Only 16 mm separate the first two joints of this robot thumb. The link between them is split in its middle plane, and the right half is wanted. Taking y from the first axis along the link and x toward the pad, the half turns by 90° at y = 0 in a lug with a 3.8 mm bore, 1.85 to 4.9 mm from the middle plane. At y = 16 it carries the next link's trunnion, 7 mm thick and 3.6 high, which swings by 80° beside a 3.4 mm tongue. A toothed brake pin locks this joint with 0.16 N m; its head, toothed every 15° and 5.2 mm across with a taper of 12°, ends at 4.8 mm and its 1.4 mm stem at 8.3. A 1 mm string, 6.05 mm out, presses the stem. The tendon, 1 mm thick, pulls 48 N in the middle plane, with at least 4 mm of arm at the first axis. A return band runs 2.9 mm behind both. Make 1,000 a year for damp indoor air.

Length is the problem here. Between the shoulder at y = 4.9 and the far cheek at 11.2 there are 6.3 mm for whatever joins the halves. The snap hook takes that place, at y = 7.2, and the locating peg goes on the first axis itself: 1.94 mm thick, inside the 3.6 mm pivot.

The half is moulded in PA6 and opens at the middle plane, so the tendon's way and the narrowing toothed seat need no slide. Toward the pad I leave the short body solid.

The hub, 2.4 mm in radius, is drawn out by 1.5 mm toward the pad for the tendon's arm, and a 2.6 mm post at x = 4.55, y = 5.45 keeps the tendon on it. The far joint stops short of square, so no second post is needed.

One bridge at y = 13.2 holds the string in its groove close to the brake's stem, and two horns, 9.4 mm from the middle plane, keep it on the stem.

The model, in FreeCAD:

```python
"""Thumb first link right."""

import math
import FreeCAD as App
import Part
from FreeCAD import Vector

DRAFT, SLIGHT = 1, 0.6  # degrees, on the outer walls, and on the pocket, the hook and its window
TONGUE_R, TONGUE_T, SHOULDER, CHEEK_R, FORK = 4.6, 1.7, 4.9, 4.8, 1.85
TRUNNION_D, TRUNNION_TOP, KNUCKLE_PIN_D, PLAY = 7, 3.6, 3.6, 0.2
BORE_SHIFT = 0.08  # a cheek's bore lies so much beyond its teeth, and the cords draw the trunnion into line with them
HUB_R, CORD_ARM, CORD_WAY, KNUCKLE_CAM = 2.4, 2.9, 1.3, 1.5  # at the knuckle the hub is drawn out toward the pad
BAND_WAY = 1.8
BEAK_D, KNUCKLE_BEAK = 2.6, (4.55, 5.45)  # post for the tendon
STRING_FLOOR, STRING_WAY, KEEPER, KEEPER_L, NEAR_KEEPER = 5.5, 1.2, 6.7, 1.4, 2.8
HORN_TOP = 9.4  # two horns keep the string on the pin
CLUTCH_TIP, CLUTCH_ROOT, CLUTCH_TEETH, CLUTCH_PLAY, CLUTCH_TAPER = 5.2, 4, 24, 0.24, 12  # the play is on diameters
CLUTCH_DISC = 3.5
CLUTCH_FLOOR = 4.8
PIN_D = 1.4
SPINE = 4.7
LINK_WALL, SIDE_WALL, PEG_D, PEG_L, PEG_PLAY = 1.2, 1.6, 2, 3, 0.06
SNAP_T, SNAP_BARB, SNAP_CATCH, SNAP_NOSE, SNAP_RIB, LINK_HOOK_W = 1, 0.5, 2.4, 1.6, 1.2, 2.8
half_width, back, pad, corner = 7.5, 5.2, 7.5, 2
next_pad = 7
length, bend, hook_y = 16, 80, 7.2
LUG_OUT = 4.9


def sin(angle):
    return math.sin(math.radians(angle))


def cos(angle):
    return math.cos(math.radians(angle))


def tan(angle):
    return math.tan(math.radians(angle))


def polygon(points):
    return Part.makePolygon(points + points[:1])


def prism(corners, start, end):
    face = Part.Face(polygon([Vector(x, y, start) for x, y in corners]))
    return face.extrude(Vector(0, 0, end - start))


def drafted(corners, start, end, angle=DRAFT, upright=()):
    """The counterclockwise polygon at height start, narrowing by the draft toward height end.

    The sides numbered in upright do not lean.
    """
    inset = abs(end - start) * tan(angle)
    sides = []
    for k, (x0, y0) in enumerate(corners):
        x1, y1 = corners[(k + 1) % len(corners)]
        size = math.hypot(x1 - x0, y1 - y0)
        sides.append(((y0 - y1) / size, (x1 - x0) / size, 0 if k in upright else inset))
    near, far = [], []
    for k, (x, y) in enumerate(corners):
        ax, ay, a = sides[k - 1]
        bx, by, b = sides[k]
        det = ax * by - ay * bx
        near.append(Vector(x, y, start))
        far.append(Vector(x + (a * by - b * ay) / det, y + (ax * b - bx * a) / det, end))
    walls = [[near[k - 1], near[k], far[k], far[k - 1]] for k in range(len(corners))]
    return Part.Solid(Part.Shell([Part.Face(polygon(points)) for points in [near, far] + walls]))


def span(x0, x1, y0, y1):
    return [(x0, y0), (x1, y0), (x1, y1), (x0, y1)]


def disc(d, place, start, end):
    return Part.makeCylinder(d / 2, end - start, Vector(place[0], place[1], start))


def teeth(tip_d, root_d, count, z, turn):
    """The wire round the teeth at height z."""
    return polygon([Vector(d / 2 * cos(180 * k / count + turn), d / 2 * sin(180 * k / count + turn), z)
                    for k, d in enumerate((tip_d, root_d) * count)])


def peg(d, length):
    """A peg that hangs from z = 0, with its lead-in."""
    part = Part.makeCylinder(d / 2, length, Vector(0, 0, -length))
    return part.makeChamfer(0.3, [e for e in part.Edges if e.CenterOfMass.z < 0.01 - length])


def snap_window(width, top, bottom):
    """Where the mould reaches through the wall to a barb or to its rib, which lies at -y; a pin in it frees the hook"""
    return drafted(span(-width / 2 - 0.3, width / 2 + 0.3, -SNAP_RIB - 0.2, 0.2), top, bottom, SLIGHT)


def snap_hook(width, root, catch):
    """Hangs from z = root. A window or a slide then forms its barb, which points to -y and catches at z = -catch."""
    nose = catch + SNAP_NOSE
    hook = drafted(span(-width / 2, width / 2, -SNAP_BARB - 0.08, SNAP_T + 0.15), root + 0.1, -nose, SLIGHT)
    ramp = Part.Face(polygon([Vector(-width, -SNAP_BARB - 0.2, -catch), Vector(-width, 0.4, -nose),
                              Vector(-width, -SNAP_BARB - 0.2, -nose)]))
    return hook.cut(ramp.extrude(Vector(2 * width, 0, 0)))


def swung(x, y, angle):
    """A point of a link after its joint has bent by angle."""
    return x * cos(angle) + y * sin(angle), y * cos(angle) - x * sin(angle)


def clutch_ring(z, play=0.0):
    """The teeth at height z of the joint. Their flanks lean by 5 degrees, too slightly for a torque to drive the pin out."""
    size = 1 + (play - 2 * (z - CLUTCH_DISC) * tan(CLUTCH_TAPER)) / CLUTCH_TIP
    return teeth(CLUTCH_TIP * size, CLUTCH_ROOT * size, CLUTCH_TEETH, z, 180 / CLUTCH_TEETH)


def cheek_seat():
    return Part.makeLoft([clutch_ring(z, CLUTCH_PLAY) for z in (TRUNNION_TOP + 0.1, CLUTCH_FLOOR)], True, True)


def link_bar(half, back, pad, corner, length):
    lean = half * sin(DRAFT)
    across = Part.Face(polygon([Vector(-back, 0, 0), Vector(pad, 0, 0), Vector(pad - lean, 0, half), Vector(lean - back, 0, half)]))
    bar = across.extrude(Vector(0, length, 0))
    return bar.makeFillet(corner, [e for e in bar.Edges if e.CenterOfMass.z > half - 0.01 and e.Length > length - 0.01])


def link_body():
    """Seen from the side: shoulder, cheek, and the notch that the next link bends into."""
    stop, clear, height = bend + 1, next_pad + 0.1, half_width + 1
    right, left = pad + 1, -back - 1
    notch = [swung(clear, clear, stop), swung(CHEEK_R, CHEEK_R, stop), swung(0, CHEEK_R, stop)]
    side = [(left, SHOULDER), (SHOULDER - 0.2, SHOULDER), (right, right + 0.2)]
    side += [(x, length + y) for x, y in notch]
    side += [(0, length), (0, length + CHEEK_R), (-2.6, length + CHEEK_R), (left, length + CHEEK_R + 2.6 + left)]
    body = drafted(side, 0, height, DRAFT, upright=(5, 6))
    axis = Vector(0, length, 0)
    cheek = Part.makeCone(CHEEK_R, CHEEK_R - height * tan(DRAFT), height, axis, Vector(0, 0, 1), stop)
    return body.fuse(cheek.rotated(axis, Vector(0, 0, 1), 90 - stop)).removeSplitter()


def link_skin():
    """The outside of a half link, with its tongue and the way of the brake string."""
    skin = link_body().common(link_bar(half_width, back, pad, corner, length + 10))
    # a lobe covers cam and beak
    x, y = KNUCKLE_BEAK
    tongue = disc(2 * TONGUE_R, (0, 0), 0, TONGUE_T).multiFuse([
        prism(span(-TONGUE_R, TONGUE_R, 0, SHOULDER + 1), 0, TONGUE_T),
        disc(2 * TONGUE_R - 1, (KNUCKLE_CAM, 0), 0, TONGUE_T),
        disc(BEAK_D + 1.6, KNUCKLE_BEAK, 0, TONGUE_T),
        prism([(KNUCKLE_CAM, 0), (KNUCKLE_CAM + TONGUE_R - 0.6, -0.8), (x + BEAK_D / 2 + 0.75, y - 0.4), (x, y)], 0, TONGUE_T),
    ]).removeSplitter()
    skin = skin.fuse(tongue).removeSplitter()
    skin = skin.fuse(peg(KNUCKLE_PIN_D, LUG_OUT - 0.1).mirror(Vector(0, 0, 0), Vector(0, 0, 1))).removeSplitter()
    way = STRING_WAY / 2
    fan = bend + 15
    skin = skin.multiFuse([
        prism(span(way, way + 1, length - 2, length - 0.1), STRING_FLOOR, HORN_TOP),
        prism(span(-way - 1, -way, length - 2, length + 0.8), STRING_FLOOR, HORN_TOP),
    ]).removeSplitter()
    apex = (way, length - 0.1)
    groove = prism([(-way, SHOULDER - 1), (way, SHOULDER - 1), apex, (way + 8 * sin(fan), apex[1] + 8 * cos(fan)),
                    (9, length + 9), (-way, length + 9)], STRING_FLOOR, HORN_TOP)
    y = length - NEAR_KEEPER
    groove = groove.cut(prism(span(-1, 1, y - KEEPER_L / 2, y + KEEPER_L / 2), STRING_FLOOR - 1, HORN_TOP + 1))
    return skin.cut(groove).removeSplitter()


inner_half = half_width - SIDE_WALL
height = inner_half + 1
room = drafted(span(-back - 1 + LINK_WALL, 4.2, hook_y, length - TONGUE_R), 0, height, SLIGHT)
boss_r = (BEAK_D + 1.4) / 2
room = room.cut(Part.makeCone(boss_r, boss_r + height * tan(SLIGHT), height, Vector(*KNUCKLE_BEAK, 0)))
room = room.common(link_bar(inner_half, back - LINK_WALL, pad - LINK_WALL, corner - LINK_WALL, length + 10))
# a spine behind the string's groove
room = room.cut(prism(span(-1.5, 1.5, 0, length), SPINE, half_width))

# The tendon passes between hub and beak, the return band behind the hub.
cord_ways = prism(span(-6, 7, -6, SHOULDER), 0, CORD_WAY / 2).multiFuse([
    prism(span(CORD_ARM - CORD_WAY / 2, CORD_ARM + CORD_WAY / 2, 0, length), 0, CORD_WAY / 2),
    disc(BEAK_D + 2 * CORD_WAY, KNUCKLE_BEAK, 0, CORD_WAY / 2),
]).removeSplitter()
hub = disc(2 * HUB_R, (0, 0), 0, CORD_WAY / 2).multiFuse([
    prism(span(0, KNUCKLE_CAM, -HUB_R, HUB_R), 0, CORD_WAY / 2),
    disc(2 * HUB_R, (KNUCKLE_CAM, 0), 0, CORD_WAY / 2),
]).removeSplitter()
cord_ways = cord_ways.cut(hub)

half = link_skin()
half = half.cut(room)
half = half.cut(cord_ways)
half = half.cut(prism(span(-CORD_ARM - CORD_WAY / 2, CORD_WAY / 2 - CORD_ARM, SHOULDER - 0.1, length), 0, BAND_WAY / 2))
way = STRING_WAY / 2
y = length - NEAR_KEEPER
half = half.cut(prism(span(-way, way, y - KEEPER_L / 2, y + KEEPER_L / 2), TRUNNION_TOP, KEEPER))
half = half.cut(prism(span(-9, 9, length - SHOULDER, length + 9), 0, FORK))
half = half.cut(disc(TRUNNION_D + PLAY, (0, length + BORE_SHIFT), 0, TRUNNION_TOP + 0.1))
half = half.cut(cheek_seat().translated(Vector(0, length, 0)))
half = half.cut(disc(PIN_D + PLAY, (0, length), 0, HORN_TOP))
half = half.removeSplitter()

# The post is whole on the right half, so that no seam lies under the tendon.
half = half.fuse(peg(BEAK_D, CORD_WAY + 0.35).translated(Vector(*KNUCKLE_BEAK, CORD_WAY / 2)))
half = half.fuse(peg(PEG_D - PEG_PLAY, PEG_L))
half = half.fuse(snap_hook(LINK_HOOK_W, SPINE, SNAP_CATCH).translated(Vector(0, hook_y, 0))).removeSplitter()
half = half.cut(snap_window(LINK_HOOK_W, half_width + 0.1, -SNAP_CATCH).translated(Vector(0, hook_y, 0)))

result = half.removeSplitter()
Part.show(result)
```
